Job: to couple a wire rope to the moving end of a pneumatic muscle in a leg exoskeleton.
- Muscle: a stud M10 × 1.25, 20 mm long from its shoulder.
- Rope: 3.2 mm, ending in a swaged steel ball 7.9 mm across with a shank 4.8 mm across that trails along the rope. The rope is passed through before the ball is swaged on.
- Pull: 1,240 N at each rise, 1,500 N at full pressure.
- Travel: 77 mm along the stud's axis. At one end of it the coupling runs into a fixed bore of 13.6 mm, which begins 4.6 mm from the stud's shoulder and is 28 mm deep. It must find its way back in each time.
- It has to be tightened with a spanner.
- Twenty a year.

A sleeve does it: the stud screws in at one end, and the ball sits at the bottom and pulls on the other. It is turned from 7075-T6, because the 13.6 mm bore leaves little wall round an M10 thread. At 12.6 mm outside it has 0.5 mm a side, and 1.3 mm of wall over the thread.

The thread runs 22 mm deep. Below it a drilled bore of 8.8 mm takes the ball, which beds on the edge of a 5 mm hole that lets its shank through. The ball then clears the stud's end by 0.6 mm, so the stud tightens on its shoulder and not on the ball.

The last 7 mm taper to 7.5 mm and lead the sleeve back into its bore. The thinnest section lies there, at the bottom of the ball's bore: 1,500 N / 30.4 mm² = 49 MPa. Spanner flats, 11 mm across, start just past the thread, where they cut no threaded wall.

The part in build123d (millimetres):

```python
"""Rope terminal."""

import math
from build123d import *

TERMINAL_D, TERMINAL_LEN, TERMINAL_NOSE_D, TERMINAL_NOSE = 12.6, 31, 7.5, 7  # it screws on the muscle's stud, and holds the rope's ball
TERMINAL_CORE, TERMINAL_BORE, TERMINAL_TAP, TERMINAL_HOLE, DRILL_POINT = 8.8, 26.5, 22, 5, 118
TERMINAL_FLATS, TERMINAL_FLATS_LEN = 11, 8.5
STUD_THREAD = 10
DOWN = (Align.CENTER, Align.CENTER, Align.MAX)
BALL_EDGE = TERMINAL_BORE + (TERMINAL_CORE - TERMINAL_HOLE) / 2 / math.tan(math.radians(DRILL_POINT / 2))  # the ball beds on this edge, at the bottom of the terminal's bore

outside, thread, core, hole = (d / 2 for d in (TERMINAL_D, STUD_THREAD, TERMINAL_CORE, TERMINAL_HOLE))
with BuildPart() as terminal:
    with BuildSketch(Plane.XZ):
        Polygon((thread, 0), (outside, 0), (outside, TERMINAL_LEN - TERMINAL_NOSE), (TERMINAL_NOSE_D / 2, TERMINAL_LEN), (hole, TERMINAL_LEN), (hole, BALL_EDGE), (core, TERMINAL_BORE),
                (core, TERMINAL_TAP), (thread, TERMINAL_TAP), align=None)
    revolve(axis=Axis.Z)
    with Locations((0, 0, TERMINAL_LEN)), GridLocations(0, TERMINAL_FLATS + TERMINAL_D, 1, 2):  # spanner flats
        Box(TERMINAL_D, TERMINAL_D, TERMINAL_FLATS_LEN, align=DOWN, mode=Mode.SUBTRACT)

result = terminal.part
```
